Half of the fixed case for a toy robot's arm drive. x runs across from the robot's middle, y rearward, z up from the chassis underside. The other half meets it at x = 4, with 1.7 holes at (y, z) = (−7.6, 11.1) and (−29, 44.7).

- Arm shaft: 5 mm, at (−30, 30). The arm's fork, 13.2 deep, swings at x = −25.4 to −29.8 and must stop 70° above and 25° below level. The arm's body, 23.8 deep, begins 19 from the shaft and swings round the case's front and top.
- Spindles: 2 mm, at (−22.9, 18.1) and (−14.9, 26.6), starting at x = 0.1; gears and spring seat at 2.2. The lower spindle's sliding gear may back off to x = 8.2.
- Motor: axis (−14.9, 37.7), x = −21 to 4, flats 15.1 apart above and below, rear boss 10. Its 2 mm shaft ends at x = −24. Two 1.1 mm leads leave rearward at x = 2 and 3.3, z = 46.5.
- Chassis: seats at z = 6.5, 1.7 holes at x = −28, y = −9.5 and −41; 2.8 hole at x = 0, y = −45.3.
- Walls: x = −32, y = −2.4.

Loads: 0.15 N m from the motor on the stops, more if a child pushes; 9 N on the lower spindle. 30,000 yearly.

The motor is 25 mm long while the gears start in front of it, so this half is a deep box, 29 mm from seam to outer wall. ABS moulding suits it, with 1.5 mm walls and draft toward the seam.

The spindle seats stand on posts almost 26 mm tall, which taper from 4.55 to about 4 mm. Alone they would bend, so 1.6 mm ribs tie them to each other, to the rear wall and to the floor of the case. Another rib bears on the motor's flat and keeps it from turning. A longer one stops the sliding gear.

The case screws sit at the bottom of deep wells, so short 6.5 mm screws still reach the other half. Two feet, the rear one with gussets, stand on the chassis seats, and a peg enters the front hole.

Two lugs on the outside, 4 mm high, meet the fork about 10 mm from the shaft. A slide forms the underside, the peg and the foot holes.

The model, in CadQuery:

```python
"""Lift housing. Here x runs rearward, y up and z across the robot: the brief's y, z and x."""

from math import atan2, cos, degrees, radians, sin, tan
import cadquery as cq


def polar(start, length, angle):
    return start[0] + length * cos(radians(angle)), start[1] + length * sin(radians(angle))


WALL, RIB, DRAFT = 1.5, 1.3, 0.6
LEAD = 0.3                                   # lead-in of bores and pins
CLEAR = 2.4
WELL = 4.8
CAN_FLATS = 15.1
CAN_L = 25
TAIL_D = 10
SHAFT_D = 2
MODULE = 0.5
Z_PINION = 8
Z_STEP, Z_STEP_SMALL = 36, 10                # two-step gears of the arm
COARSE, Z_OUTPUT = 0.8, 24                   # module and wheel of the arm's last stages
SHIFT, CLOSE_UP = {Z_PINION: 0.3, Z_STEP_SMALL: 0.4}, 0.05   # small pinions mesh a little closer, as their bores' play opens them


def centres(a, b, module=MODULE):
    """Between a gear of a teeth and a larger one; b = 0 gives a rack's pitch line."""
    return module * ((a + b) / 2 + SHIFT.get(a, 0)) - (CLOSE_UP if a in SHIFT else 0)


FOOT_T = 2.1
FOOT_L = 6.3
FOOT_SCREW = 3
END_PLAY = 0.1
CENTRE_HOLE, HOLE_D = (0, -45.3), 2.8
SEAT_Z = 6.5
BAY_Y = -2.4
GEAR_Z = (2.1, 4.7, 7.1, 9.5)
STACK_END = 17.9
SPINDLE_D = 2
SPINDLE_L = 24
DOG_H = 0.35
SPRING_FITTED = 6.5
SPRING_SEAT, GEAR_STOP = GEAR_Z[1] - SPRING_FITTED, STACK_END + END_PLAY   # what is on a spindle lies between these faces
CLUTCH_STOP = GEAR_Z[1] - DOG_H - 0.15       # a rib that keeps the wheel, when it backs away, off the first gear
SPINDLE_END = (SPINDLE_L - GEAR_STOP + SPRING_SEAT) / 2
SPINDLE_START = SPRING_SEAT - SPINDLE_END
PIVOT = (-30, 30)
LIFT_B = polar(PIVOT, centres(Z_STEP_SMALL, Z_OUTPUT, COARSE), -59)
LIFT_A = polar(LIFT_B, centres(Z_STEP_SMALL, Z_STEP), 47)
LIFT_MOTOR = polar(LIFT_A, centres(Z_PINION, Z_STEP), 90)
LIFT_HALF, LIFT_FACE, LIFT_BACK, LIFT_TOP = 25, 4, BAY_Y - 0.6, 49.5
LIFT_SCREWS = [(LIFT_BACK - 4.6, 11.1), (PIVOT[0] + 1, 44.7)]
LIFT_FEET, TOE_Y, TOE_T = (LIFT_BACK - 6.5, -41), -47.5, 2.6   # the feet lie clear of the shaft and the stops, for the driver
LIFT_SHAFT_D = 5
RAISED, LIFT_RANGE = 70, 95
STOP_AT, STOP_L, STOP_H = (9, 11.4), 7.4, 4    # lugs that the fork meets: along the arm, square to it, out from the housing
FORK_Z = 6.6


def outline(*corners):
    """A polygon; a third number rounds that corner."""
    wire = cq.Wire.makePolygon([cq.Vector(c[0], c[1], 0) for c in corners], close=True)
    for x, y, radius in (c for c in corners if len(c) == 3):
        corner = min(wire.Vertices(), key=lambda v: (v.Center() - cq.Vector(x, y, 0)).Length)
        wire = wire.fillet2D(radius, [corner])
    return wire


def oblong(x0, x1, y0, y1):
    return outline((x0, y0), (x1, y0), (x1, y1), (x0, y1))


def disc(x, y, d):
    return cq.Wire.makeCircle(d / 2, cq.Vector(x, y, 0), cq.Vector(0, 0, 1))


def inset(wire, by):
    return wire.offset2D(-by, "intersection")[0]


def prism(wire, z0, z1, draft=DRAFT, edge=0):
    """An outline drawn from z0 to z1, narrowing by the draft as it goes; edge rounds the far end."""
    part = cq.Workplane("XY").add(wire).toPending().extrude(abs(z1 - z0), taper=draft)
    if edge:
        part = part.faces(">Z").edges().fillet(edge)
    if z1 < z0:
        part = part.mirror("XY")
    return part.translate((0, 0, z0))


def bore(x, y, d, z0, z1, lead=LEAD):
    """A hole from its chamfered mouth at z0 down to z1."""
    return (
        cq.Workplane("XZ", origin=(x, y, 0))
        .polyline([(0, z0), (d / 2 + lead, z0), (d / 2, z0 - lead), (d / 2, z1), (0, z1)])
        .close()
        .revolve(360, (0, 0, 0), (0, 1, 0))
    )


def ends(width, start, end):
    """The two corners on the right side and the two on the left side of a strip, looking from start to end."""
    angle = degrees(atan2(end[1] - start[1], end[0] - start[0]))
    return [polar(p, width / 2, angle + turn) for p, turn in ((start, -90), (end, -90), (end, 90), (start, 90))]


def strip(width, start, end):
    return outline(*ends(width, start, end))


def foot_hole(x, face, level):
    return (
        cq.Workplane("XZ", origin=(x, level - 0.1, face - FOOT_SCREW))
        .circle(CLEAR / 2)
        .extrude(-(FOOT_T + 0.4))
    )


def foot_plan(x, root, tip, half):
    toe = min(3.9, half - 0.8)
    return outline((x - half, root), (x + half, root), (x + toe, tip, toe + 0.2), (x - toe, tip, toe + 0.2))


def foot(x, face, half, level):
    """A rounded foot, standing out from a face along -z."""
    root, tip = face + 0.5, face - FOOT_L
    top = level + FOOT_T + (FOOT_SCREW + 0.5) * tan(radians(DRAFT))
    return (
        prism(foot_plan(x, root, tip, half), -level, -level - FOOT_T - 0.1, 0)
        .rotate((0, 0, 0), (1, 0, 0), 90)
        .faces(">Y").edges("not >Z").chamfer(0.6)
        .intersect(prism(oblong(x - 10, x + 10, level - 5, top), root, tip - 1))
    )


def lift_outline():
    y, z = PIVOT
    return outline((LIFT_BACK, SEAT_Z, 4.4), (LIFT_BACK, LIFT_TOP, 4.4), (y - 1.5, LIFT_TOP, 5), (y - 16.9, z + 1.6, 13.4), (y - 2.6, SEAT_Z, 9))


def lift_room():
    return prism(inset(lift_outline(), WALL), LIFT_FACE, WALL - LIFT_HALF, edge=0.8)


def lift_notch():
    return prism(oblong(LIFT_BACK - 5, LIFT_BACK + 1, LIFT_TOP - 4.6, LIFT_TOP - WALL), LIFT_FACE, LIFT_FACE - 2.8, 0)


def lift_shell():
    """One half of the lift segment, with its toe, feet, stops and the bearing of the lift shaft."""
    end, floor = -LIFT_HALF, WALL - LIFT_HALF
    body = prism(lift_outline(), LIFT_FACE, end, edge=2)
    toe = SEAT_Z + TOE_T
    body = body.union(prism(outline((TOE_Y, SEAT_Z), (PIVOT[0] + 5, SEAT_Z), (PIVOT[0] + 5, toe), (TOE_Y + 4, toe), (TOE_Y, toe - 0.9)), LIFT_FACE, end))
    body = body.cut(lift_room())
    for y in LIFT_FEET:
        body = body.union(foot(y, end, 4.6, SEAT_Z)).cut(foot_hole(y, end, SEAT_Z))
        body = body.union(prism(oblong(y - 4.6, y + 4.6, SEAT_Z, SEAT_Z + 1.6), end + 0.4, end + 2.6, 0))
    for x in (LIFT_FEET[0] - 3.8, LIFT_FEET[0] + 2.5):   # gussets
        body = body.union(
            cq.Workplane("YZ", origin=(x, 0, 0))
            .polyline([(SEAT_Z + 1.5, end + 0.5), (SEAT_Z + 1.5, end - 4), (SEAT_Z + 7, end + 0.5)])
            .close()
            .extrude(RIB)
        )
    for turn, low in ((180 - RAISED, -FORK_Z - STOP_L), (180 - RAISED + LIFT_RANGE, FORK_Z)):   # stops of the fork
        body = body.union(
            prism(oblong(*STOP_AT, low, low + STOP_L), end + 0.5, end - STOP_H)
            .rotate((0, 0, 0), (0, 0, 1), turn)
            .translate((PIVOT[0], PIVOT[1], 0))
        )
    top = floor + 3
    body = body.union(prism(disc(*PIVOT, LIFT_SHAFT_D + 3.2), floor, top))
    return body.cut(bore(*PIVOT, LIFT_SHAFT_D + 0.2, top, end))


LIFT_SPINDLE_X = LIFT_FACE + SPINDLE_START


def make_lift_housing():
    floor, tail = -LIFT_HALF + WALL, LIFT_FACE - CAN_L
    body = lift_shell()
    for spot in LIFT_SCREWS:
        boss = prism(disc(*spot, WELL + 3.4), floor, LIFT_FACE)
        body = body.union(boss.intersect(prism(inset(lift_outline(), WALL / 2), LIFT_FACE, floor)))
        body = body.cut(prism(disc(*spot, CLEAR), LIFT_FACE, LIFT_FACE - 2, 0))
    for spot in LIFT_SCREWS:
        body = body.cut(prism(disc(*spot, WELL + 0.6), -LIFT_HALF - STOP_H, LIFT_FACE - WALL))
    body = body.cut(lift_notch())
    for start, end in ((LIFT_A, (LIFT_BACK - 1, LIFT_A[1])), (LIFT_B, (LIFT_B[0], SEAT_Z + 1)), (LIFT_A, LIFT_B)):
        body = body.union(prism(strip(1.6, start, end), floor, LIFT_SPINDLE_X))
    body = body.union(prism(strip(2, polar(LIFT_B, 2, -90), polar(LIFT_B, 5, -90)), floor, LIFT_FACE + CLUTCH_STOP))
    body = body.union(prism(strip(1.6, LIFT_A, (LIFT_A[0], LIFT_MOTOR[1] - CAN_FLATS / 2 - 0.03)), floor, tail + 8))   # keeps the motor from turning
    for spot in (LIFT_A, LIFT_B):
        body = body.union(prism(disc(*spot, 4.55), floor, LIFT_FACE + SPRING_SEAT))
        body = body.cut(bore(*spot, SPINDLE_D + 0.05, LIFT_FACE + SPRING_SEAT, LIFT_SPINDLE_X, 0.1))
    body = body.union(prism(disc(*LIFT_MOTOR, TAIL_D + 2.8), floor, tail))
    body = body.cut(bore(*LIFT_MOTOR, TAIL_D + 0.1, tail, floor))
    body = body.cut(prism(disc(*LIFT_MOTOR, SHAFT_D + 1), floor, -LIFT_HALF, 0))
    peg = (
        cq.Workplane("XZ", origin=(CENTRE_HOLE[1], SEAT_Z + 1.2, CENTRE_HOLE[0]))
        .circle((HOLE_D - 0.1) / 2)
        .extrude(3.2)
        .faces("<Y").edges().chamfer(LEAD)
    )
    return body.union(peg)


result = make_lift_housing()
```
